- Keeps a fibre cable's jacket from collapsing onto the glass where a metal sleeve is crimped round it.
- Datum: cut end of the jacket, z = 0, running into the cable toward +z.
- Jacket: 3.0 mm outside, 2.0 mm bore, lined with 0.1 mm of aramid yarn.
- Crimp: z = 0 to 4.5, squeezes the jacket to 2.8 mm outside.
- Inside: a loose bundle of twelve fibres, 1.1 mm across, which slides up to 1.6 mm each time the plug is mated and must not be scratched or pinched.
- It is pushed in by hand under the yarn.
- Indoor air, -10 to 60 °C.
- 400,000 a year.

Jacket and yarn leave a 1.8 mm hole, and the bundle takes 1.1 mm of it. The wall has to fit between them and still resist the crimp. A 0.15 mm wall in stainless 304 leaves a 1.5 mm bore, so the fibres have 0.2 mm a side to slide in. 

The tube is 5.5 mm long. Set centrally under the 4.5 mm crimp, it stands out 0.5 mm at each end, so the squeezed jacket can't fold in over an edge.

It is cut from drawn tube, which already has the right diameter and wall. Tumbling then takes the burrs off the ends, the only places where the fibres could be scratched.

The model, in FreeCAD:

```python
"""Support tube. Bears the jacket's crimp from inside, so that the fibres slide free.

Here z = 0 is the tube's own end, which stands 0.5 mm out of the jacket's cut end.
"""

import FreeCAD as App
import Part
from FreeCAD import Vector

CORE_D = 2.0
YARN_T = 0.1
TUBE_D, TUBE_WALL, TUBE_L = CORE_D - 2 * YARN_T, 0.15, 5.5
outer = TUBE_D
wall = TUBE_WALL
length = TUBE_L

result = Part.makeCylinder(outer / 2, length).cut(
    Part.makeCylinder(outer / 2 - wall, length)
)
Part.show(result)
```
